On the driven side of a drone's tilting camera cradle, this shaft joins the cradle to its belt pulley and runs in the frame's bearing. Distances count outward from the inner face of the cradle's cheek. The cheek is 3 mm thick with an 8 mm bore. A 12 mm wide pulley follows, also with an 8 mm bore, and has three M3 threads on a 15 mm circle that line up with holes in the cheek. A 6 × 13 × 5 mm ball bearing starts at 18 mm; it must hold the cradle endways, yet slide off for a belt change. The belt pulls sideways with up to 200 N, and a stalled servo puts 3.8 N m through the joint. 100 are needed a year.

The torque goes from pulley to cheek through the three screws, about 170 N each, so the shaft itself only centres and carries. A 23 × 3 mm flange inside the cheek has three 3.4 mm holes on the 15 mm circle and clamps cheek and pulley together.

Outward from it a 7.96 mm diameter fills both bores and ends in a shoulder at 18 mm, against the bearing's inner ring. The journal is 5.98 mm, a sliding fit, and 4.8 mm long. That is 0.2 mm shorter than the bearing, so a washer under an M3 end screw clamps the ring and not the shaft. The end is tapped 8 mm deep.

The weakest section is the shaft's foot at the flange, since the pulley's bore has 0.04 mm of play and may not back the shaft: 200 N at the bearing's middle, with a 20.5 mm lever, gives about 83 MPa, a sixth of the alloy's yield strength of some 500 MPa. The hollow journal at the shoulder, with a 2.5 mm lever, sees about 25 MPa. It is all round work, turned from 7075-T6, and the flange holes are drilled in a jig.

The part in CadQuery (millimetres):

```python
"""Drive stub."""

import math
import cadquery as cq

M3_HOLE = 3.4
SPACER_TAP = 8
BLOCK_Y = 109
BEARING_BORE = 6
STUB_FLANGE_D = 23
STUB_FLANGE = 3
STUB_D = 8
STUB_PCD = 15
STUB_JOURNAL = 4.8
STUB_EDGE, STUB_PLAY, JOURNAL_PLAY = 0.3, 0.04, 0.02  # the bearing slides off the journal, to change the belt
CHEEK_Y = 91
STUB_SHOULDER = BLOCK_Y - CHEEK_Y


def polar(radius, angle):
    return radius * math.cos(math.radians(angle)), radius * math.sin(math.radians(angle))


STUB_HOLES = [polar(STUB_PCD / 2, angle) for angle in (0, 120, 240)]


def stub_shaft(steps):
    """A flange that lies inside a cheek, and steps of diameter and height outward from it."""
    stub = cq.Workplane("XY").circle(STUB_FLANGE_D / 2).extrude(-STUB_FLANGE).edges("%CIRCLE").chamfer(STUB_EDGE)
    for d, height in steps:
        step = cq.Workplane("XY").circle(d / 2).extrude(height).faces(">Z").edges().chamfer(STUB_EDGE)
        stub = stub.union(step)
    holes = cq.Workplane("XY").pushPoints(STUB_HOLES).circle(M3_HOLE / 2).extrude(-STUB_FLANGE)
    return stub.cut(holes)


STUB_STEPS = [(STUB_D - STUB_PLAY, STUB_SHOULDER), (BEARING_BORE - JOURNAL_PLAY, STUB_SHOULDER + STUB_JOURNAL)]

blank = stub_shaft(STUB_STEPS)
stub = (
    blank.faces(">Z")
    .workplane(origin=(0, 0, 0))
    .hole(3, SPACER_TAP)  # M3; its screw clamps the bearing that holds the cradle endways
)

result = stub
```
